An upright shaft on a forklift's boom carries a pinion at each end, and keeps the boom from tilting as it runs along two racks. This block holds the shaft's lower bearing. The datum is the shaft's axis; y runs forward.

- Bearing: spherical roller, 55 × 100 × 25 mm. Its lower face lies 10 mm above the pinion's teeth, and the block may not reach lower.
- The shaft's 65 mm collar stands above the bearing and passes through the block.
- Mounting: the front face of a 40 mm steel plate at y -56. The plate can be drilled to suit, but its back must stay flush.
- Room: 85 mm to either side, 107 mm forward, and 42 mm up from the bearing's lower face, where the ends of two M24 studs stand 9.5 mm out of the plate.
- Load: about 32 kN sideways in either direction, and 9 kN forward.
- 150 a year.

The sideways load reverses each time the forks change sides, so screws in clearance holes would soon let the block creep. Two 10 mm pins in the mounting face, 43 mm either side of the shaft, take that thrust. Two M12 screws at 63 mm hold the block against the 9 kN and against tipping, as the sideways load acts 56 mm in front of the plate. Together these put about 18 kN on one screw. Countersunk heads stay flush in the plate's back.

The block is S355, 40 mm thick. The bearing's seat takes 25 mm and opens toward the pinion, so the bearing goes in from that end. The other 15 mm are bored to 88 mm, which leaves a 6 mm shoulder for the outer ring and passes the 65 mm collar freely.

Behind the seat only 6 mm of steel remains, but the mounting plate backs it up. In front there are 14 mm, and at the sides 25 mm. The block is 150 mm wide, inside the 170 mm available.

The outline is plasma-cut, with 3 mm to spare on the mounting face. That face is then milled to 56 mm from the seat's axis, as a plasma-cut edge is neither flat nor square enough to back the seat and to set the pinion's distance from its rack. The seat is bored to 99.97 mm, a tight fit, because the ring must not turn in it.

The part in build123d (millimetres):

```python
"""Lower bearing block, drawn upside down: in place it is turned over about y, so that its seat opens downward, to the pinion."""

from build123d import *

SEAT_TIGHT = 0.03  # M7 seats of outer rings and m6 journals
FRAME_Y = 1595
BEAM_W = 75
BEAM_FRONT = FRAME_Y + BEAM_W
RACK_MODULE = 5
PINION_TEETH = 24
RACK_BACK = 38
PINION_R = RACK_MODULE * PINION_TEETH / 2
SHAFT_Y = BEAM_FRONT + RACK_BACK + PINION_R
SHAFT_BEARING = (55, 100, 25)
BLOCK_T = 40
BLOCK_SCREW_X = 63
BLOCK_PIN_X = 43
BLOCK_PIN = (10, 40)
BLOCK_BORE = 88
BOOM_BACK = 1712
PITCH = {3: 0.5, 4: 0.7, 5: 0.8, 6: 1, 8: 1.25, 10: 1.5, 12: 1.75, 14: 2, 16: 2, 20: 2.5, 24: 1.5, 33: 2}
CORE = {3: 2.5, 4: 3.3, 5: 4.2, 6: 5, 8: 6.8, 10: 8.5, 12: 10.2, 14: 12, 16: 14, 20: 17.5, 24: 22.5, 33: 31}
AHEAD = (0, 1, 0)
UP = (0, 0, 1)
DOWN = (0, 0, -1)
PLAN = Plane.XY
SIDES = (-1, 1)
ADD = Mode.ADD
CUT = Mode.SUBTRACT
STANDING = (Align.CENTER, Align.CENTER, Align.MIN)


def outline(plane, *corners):
    """A closed outline through corners (u, v), or (u, v, radius) where they are round."""
    with BuildSketch(plane) as sketch:
        Polygon(*[corner[:2] for corner in corners], align=None)
        for u, v, radius in [corner for corner in corners if len(corner) > 2]:
            fillet(sketch.vertices().sort_by_distance((u, v, 0))[0], radius)
    return sketch.sketch


def symmetric(*half):
    """The corners of a right half, followed by those of the left."""
    return [*half, *[(-corner[0], *corner[1:]) for corner in half[::-1]]]


def aim(at, way):
    """The place at a point whose z axis looks along way."""
    return Plane(origin=at, z_dir=way).location


def rod(at, way, d, length, mode=ADD):
    with Locations(aim(at, way)):
        Cylinder(d / 2, length, align=STANDING, mode=mode)


def drilled(at, way, d, depth):
    """A blind hole that ends in the drill's point."""
    rod(at, way, d, depth, CUT)
    with Locations(aim(Vector(at) + Vector(way) * depth, way)):
        Cone(d / 2, 0, 0.3 * d, align=STANDING, mode=CUT)


def tapped(at, way, d, depth, pitches=3):
    """A blind thread, with its core hole some pitches deeper."""
    rod(at, way, d, depth, CUT)
    drilled(at, way, CORE[d], depth + pitches * PITCH[d])


def bearing_block(front):
    """About the torsion shaft, with the bearing's seat open upward."""
    _, seat, width = SHAFT_BEARING
    back = BOOM_BACK - SHAFT_Y
    extrude(outline(PLAN, *symmetric((75, back), (75, front, 20))), BLOCK_T)
    rod((0, 0, 0), UP, BLOCK_BORE, BLOCK_T, CUT)
    rod((0, 0, BLOCK_T), DOWN, seat - SEAT_TIGHT, width, CUT)
    for side in SIDES:
        tapped((side * BLOCK_SCREW_X, back, BLOCK_T / 2), AHEAD, 12, 24)
        drilled((side * BLOCK_PIN_X, back, BLOCK_T / 2), AHEAD, BLOCK_PIN[0], 16)  # the pins take the pinion's thrust


with BuildPart() as p:
    bearing_block(64)

result = p.part
```
